The right-hand strut of an exoskeleton stands on a 14 mm ball, and this bracket houses that ball's seat and joins it to a hip pivot; 200 are needed a year, for wet and dusty sites. With the ball's centre as datum, the two-piece seat is 19.94 mm across and fills from 9 mm below to 7.5 mm above; its retaining groove, 3.1 mm wide, is centred 4 mm up at a radius of 9 mm. The pivot's 13.96 mm tenon, 9.5 mm long, enters horizontally from the wearer's side, 6 mm below the datum, through a face 24 mm inward; a 3.1 mm hole crosses it from front to rear, 4 mm in from that face. A collar on the strut has to tilt 25 degrees, sweeping out to 26.4 mm across between 7.3 and 10 mm above the datum, under a load of 50 N.

The load puts only 50 N × 24 mm = 1.2 N m on the pivot's face, so the interfaces set the size. It is milled from 6061 flat bar in four set-ups: 41 mm long, 30 mm deep and 32 mm high.

A 20 mm bore takes the seat. Above it a well 26 mm wide and 2.5 mm deep leaves 2 mm of wall at each side, or 1 mm at the chamfered rim. It doesn't clear a collar that sweeps as the brief gives it: at 25 degrees that collar would run 0.2 mm into the well's floor and rim, so it stops at about 24. The recess for the front screw's head lies only 0.5 mm under that floor, so the well can't go deeper; the collar's designer is asked to make its lower end 0.5 mm shorter, so that it ends 11.5 mm above the datum, and 14.5 instead of 15.5 mm across, with the bevel still running in to 12.6 mm. At 25 degrees that end comes down to 11.5 × cos 25° − 6.3 × sin 25° = 7.76 mm above the datum, 0.26 mm clear of the floor, and at the rim it reaches 10 × tan 25° + 7.25 / cos 25° = 12.66 mm from the axis, 0.34 mm clear. The tenon's hole is 14 mm across and 10 mm deep, with 4 mm of metal left before the seat's bore.

One M3 screw from the rear and one from the front pass through the seat's groove, on opposite sides. A second rear screw crosses the tenon. The front screw's head is sunk deeper, 6.4 mm, because the 12 mm corner radius cuts away the surface there. The underside slopes up to the nose.

CAD program (build123d, mm):

```python
"""Hip bracket right.

The origin is on the strut's axis in the bracket's top face, 10 mm above the ball's centre; +x points away from the wearer, +y forward and +z up.
BRACKET_TOP, BELT_Z, BALL_Z and the screws' heights count from a level 62 mm below the ball's centre.
"""

from functools import cache
from math import radians, tan
from build123d import *

BELT_Z = 56
CARRIER_FACE = 208.5
STRUT_X = 232.5
BRACKET_TOP, BRACKET_HEIGHT, BRACKET_DEPTH, BRACKET_NOSE, BRACKET_R = 72, 32, 30, 17, 12
BRACKET_ROOT = STRUT_X - CARRIER_FACE
BRACKET_NOSE_HEIGHT, BRACKET_HEEL, BRACKET_BLENDS = 21, 7, (20, 4, 1.5)
BRACKET_SCREWS = ((9, 66), (20, BELT_Z))  # inward from the strut, height
BRACKET_COUNTERBORE, BRACKET_CLEAR, BRACKET_EDGE = (6, 3.5), (3.4, 23), 1
FRONT_SCREW_SEAT, FRONT_SCREW_CLEAR, FRONT_SCREW_TAPPED, FRONT_SCREW_DRILLED = 6.4, 22.6, 27.2, 28.7  # depths of the front screw's hole, from the front face
TENON_D = 14
TENON_SEAT = 10
TENON_LEAD = 0.4
BALL_Z = 62
SOCKET_D = 20
CUP_HEIGHT = 9
BRACKET_WELL = (26, 2.5)  # for a collar whose lower end is 14.5 across, beveled to 12.6, and 11.5 above the ball's centre


def turned(*corners):
    """The half section of a turned piece, from (radius, z) corners."""
    with BuildSketch(Plane.XZ) as half:
        Polygon(*corners, align=None)
    return half.sketch


def tapped_section(d, pitch, tapped, drilled):
    """The half section of a blind tapped hole that runs along +z, as far as the drill's point."""
    core = (d - pitch) / 2
    return turned((0, 0), (d / 2, 0), (d / 2, tapped), (core, tapped), (core, drilled - core * tan(radians(31))), (0, drilled))


def bracket_plan():
    with BuildSketch() as plan:
        with Locations((-BRACKET_ROOT, 0)):
            Rectangle(BRACKET_ROOT + BRACKET_NOSE, BRACKET_DEPTH, align=(Align.MIN, Align.CENTER))
        fillet(plan.vertices().group_by(Axis.X)[-1], BRACKET_R)
    return plan.sketch


def bracket_side():
    with BuildSketch() as side:
        Polygon((-BRACKET_ROOT, 0), (-BRACKET_ROOT, -BRACKET_HEIGHT), (-BRACKET_HEEL, -BRACKET_HEIGHT), (BRACKET_NOSE, -BRACKET_NOSE_HEIGHT), (BRACKET_NOSE, 0), align=None)
        fillet(side.vertices().group_by(Axis.Y)[0].sort_by(Axis.X)[-1], BRACKET_BLENDS[0])
        fillet(side.vertices().group_by(Axis.X)[-1].sort_by(Axis.Y)[0], BRACKET_BLENDS[1])
        fillet(side.vertices().group_by(Axis.X)[0].sort_by(Axis.Y)[0], BRACKET_BLENDS[2])
    return side.sketch


SOCKET_DEPTH = BRACKET_TOP - BALL_Z + CUP_HEIGHT


@cache
def make_hip_bracket_right():
    with BuildPart() as bracket:
        extrude(bracket_plan(), -BRACKET_HEIGHT)
        chamfer(bracket.edges().group_by(Axis.Z)[-1], BRACKET_EDGE)
        extrude(Plane.XZ * bracket_side(), BRACKET_DEPTH, both=True, mode=Mode.INTERSECT)
        CounterBoreHole(SOCKET_D / 2, BRACKET_WELL[0] / 2, BRACKET_WELL[1], SOCKET_DEPTH)
        with Locations(Plane((-BRACKET_ROOT, 0, BELT_Z - BRACKET_TOP), z_dir=(-1, 0, 0))):
            CounterSinkHole(TENON_D / 2, TENON_D / 2 + TENON_LEAD, TENON_SEAT, 90)
        with Locations(*[Plane.XZ.offset(BRACKET_DEPTH / 2) * Pos(-x, z - BRACKET_TOP) for x, z in BRACKET_SCREWS]):
            CounterBoreHole(BRACKET_CLEAR[0] / 2, BRACKET_COUNTERBORE[0] / 2, BRACKET_COUNTERBORE[1], BRACKET_CLEAR[1])
            Hole(1.5)  # M3
        with Locations(Plane((BRACKET_SCREWS[0][0], BRACKET_DEPTH / 2, BRACKET_SCREWS[0][1] - BRACKET_TOP), z_dir=(0, 1, 0))) as front:  # the front screw, through the seat's groove
            CounterBoreHole(BRACKET_CLEAR[0] / 2, BRACKET_COUNTERBORE[0] / 2, FRONT_SCREW_SEAT, FRONT_SCREW_CLEAR)
        add(front.locations[0] * Rot(180, 0, 0) * revolve(tapped_section(3, 0.5, FRONT_SCREW_TAPPED, FRONT_SCREW_DRILLED), mode=Mode.PRIVATE), mode=Mode.SUBTRACT)  # M3
    return bracket.part


result = make_hip_bracket_right()
```
